A satellite antenna, 104 mm across, must stand out from the right rear corner of a robot's plastic tower, and its position must not drift. Measured outward and up from a datum inside that corner, at the tower's top edge, the tower's skin lies at x = 20 mm at z = 0 and slopes out to x = 38 at z = -39; above it a lamp band, which has to stay visible, slopes in to x = -8 at z = 53. The antenna's foot sits at x = 250, z = 52, on a 5/8-11 bolt 31.75 mm long from below, into a thread 14 mm deep; its plug, 15 mm thick, hangs 22 mm nearer the tower, and the 2.8 mm lead enters the skin at z = -30, below a 4.2 mm tapping screw at z = -14. Antenna and bolt weigh 0.3 kg, jolts reach 3 g, and it is outdoors up to 60 °C; 120 a year.

The load is only 9 N in a jolt, so stiffness and weather decide. ASA stands sun, and printing suits a shape with a curved seat and an inner lead at 120 a year. The arm is printed lying on its flank, so the layers run along it and bending doesn't pull them apart.

It is 24 mm wide and grows deeper toward the tower, where the bending is greatest. A leg rests on the tower and a tongue meets the lamp band's upper edge; between them the back is arched, and leaves the rest of the band free.

The tip is a hexagon 44 mm across flats and 21 mm thick, so the bolt engages 10.7 mm of its thread. A 17 mm hole beside it lets the plug through.

The lead lies in a groove in the underside, 5 mm wide and 9 mm deep, and runs to its hole in the skin. A 3.3 mm pilot takes the screw. Leg and tongue are glued to the tower and the band with a two-part acrylic, and the screw holds the arm while this sets; alone, one screw would let the arm shift and the tongue lift off the band.

The model, in CadQuery:

```python
"""Right antenna arm."""

import math
import cadquery as cq

GLUE = 0.075  # room for the adhesive at each rim
TOWER_ROWS = [(257, 205, 786), (147, 138, 1056)]
BAND_ROWS = [(143, 134, 1056), (124, 122, 1109)]
CAP_ROWS = [(124, 122, 1109), (100, 98, 1135)]
TOWER_CORNER = 22
CAP_CORNER = 30
TOWER_WALL = 3
ARM_ROOT, ARM_HEADING, ARM_REACH, ARM_W, ARM_TIP = (-125, 120), 141, 250, 24, 44
ARM_OUTLINE = [(-14, 58), (232, 52), (232, 31), (70, 11), (36, -48), (10, -40), (22, -8), (43, 17), (18, 46), (-14, 46)]
ARM_FOOT = -39
ARM_SCREW_Z = (-14, -30)
ANTENNA_STUD = 15.875
JACK_AT = -22
JACK_HOLE = 17
ARM_TAPER = 50


def tan(degrees):
    return math.tan(math.radians(degrees))


def slab(x0, x1, y0, y1, z0, z1):
    return cq.Workplane("XY", origin=(x0, y0, z0)).box(x1 - x0, y1 - y0, z1 - z0, centered=False)


def beside(points, distance):
    """The open polyline that runs at this distance to the left of the points."""
    normals = [cq.Vector(a[1] - b[1], b[0] - a[0], 0).normalized() for a, b in zip(points, points[1:])]
    pairs = zip([normals[0], *normals], [*normals, normals[-1]])
    return [
        (cq.Vector(*p, 0) + (m + n) * (distance / (1 + m.dot(n)))).toTuple()[:2]
        for p, (m, n) in zip(points, pairs)
    ]


def frustum(low, high, corner, inset=0, below=0):
    """A pyramid's stump between two rows with round corners, its sides moved in by inset, and run on below the rows."""
    z0, z1 = low[2] - below, high[2]

    def wedge(plane, k):
        slope = (high[k] - low[k]) / (high[2] - low[2])
        shift = inset * math.hypot(1, slope)
        w0, w1 = (low[k] + slope * (z - low[2]) - shift for z in (z0, z1))
        return (
            cq.Workplane(plane)
            .polyline([(-w0, z0), (w0, z0), (w1, z1), (-w1, z1)])
            .close()
            .extrude(600, both=True)
        )

    return wedge("XZ", 0).intersect(wedge("YZ", 1)).edges("not #Z").fillet(corner - inset)


def at_arm(side):
    return cq.Location((ARM_ROOT[0], side * ARM_ROOT[1], TOWER_ROWS[1][2]), (0, 0, side * ARM_HEADING))


def arm_screw(room, z):
    """Inside the tower's rear corner, square to it; z points outward."""
    ray = cq.Edge.makeLine(cq.Vector(-40, 0, z), cq.Vector(60, 0, z))
    end = max(ray.intersect(room).Vertices(), key=lambda v: v.X)
    wall = min(room.Faces(), key=lambda f: f.distance(end))
    point = end.Center()
    return cq.Plane(origin=point, normal=wall.normalAt(point))


def upper_skin(band_gap):
    """Tower, band and cap as three solid lumps, to seat the arm on."""
    lumps = ((TOWER_ROWS, TOWER_CORNER, 0), (BAND_ROWS, TOWER_CORNER, band_gap), (CAP_ROWS, CAP_CORNER, 0.5))
    return [frustum(*rows, corner, -gap, gap) for rows, corner, gap in lumps]


side = -1

(_, top), (_, low) = ARM_OUTLINE[1:3]
arm = cq.Workplane("XZ").polyline(ARM_OUTLINE).close().extrude(ARM_W / 2, both=True)

# hexagonal tip, tapering into the arm
shoulder = ARM_TIP / 2 * tan(30)
tip = cq.Workplane("XY", origin=(ARM_REACH, 0, low))
arm = arm.union(
    tip.polyline([
        (2 * shoulder, 0),
        (shoulder, ARM_TIP / 2),
        (-shoulder, ARM_TIP / 2),
        (-ARM_TAPER, ARM_W / 2),
        (-ARM_TAPER, -ARM_W / 2),
        (-shoulder, -ARM_TIP / 2),
        (shoulder, -ARM_TIP / 2),
    ])
    .close()
    .extrude(top - low)
)
arm = arm.cut(tip.circle((ANTENNA_STUD + 0.6) / 2).extrude(top - low))
arm = arm.cut(
    cq.Workplane("XY", origin=(ARM_REACH + JACK_AT, 0, low - 5)).circle(JACK_HOLE / 2).extrude(top - low + 10)
)

# the coaxial lead lies in a groove in the underside
under = [(208, 28), *ARM_OUTLINE[3:5]]
arm = arm.cut(
    cq.Workplane("XZ")
    .polyline([*beside(under, 1), *beside(under, -9)[::-1]])
    .close()
    .extrude(2.5, both=True)
)
arm = arm.cut(slab(0, 52, -3.5, 3.5, ARM_SCREW_Z[1] - 3, ARM_SCREW_Z[1] + 10))
arm = arm.cut(slab(-50, 100, -50, 50, ARM_FOOT - 30, ARM_FOOT))

back = at_arm(side).inverse
for lump in upper_skin(2 * GLUE - 0.01):
    arm = arm.cut(cq.Workplane(obj=lump.val().moved(back)))

tower_room = frustum(*TOWER_ROWS, TOWER_CORNER, TOWER_WALL).val().moved(back)
arm = arm.cut(cq.Workplane(arm_screw(tower_room, ARM_SCREW_Z[0])).circle(3.3 / 2).extrude(14))

result = arm
```
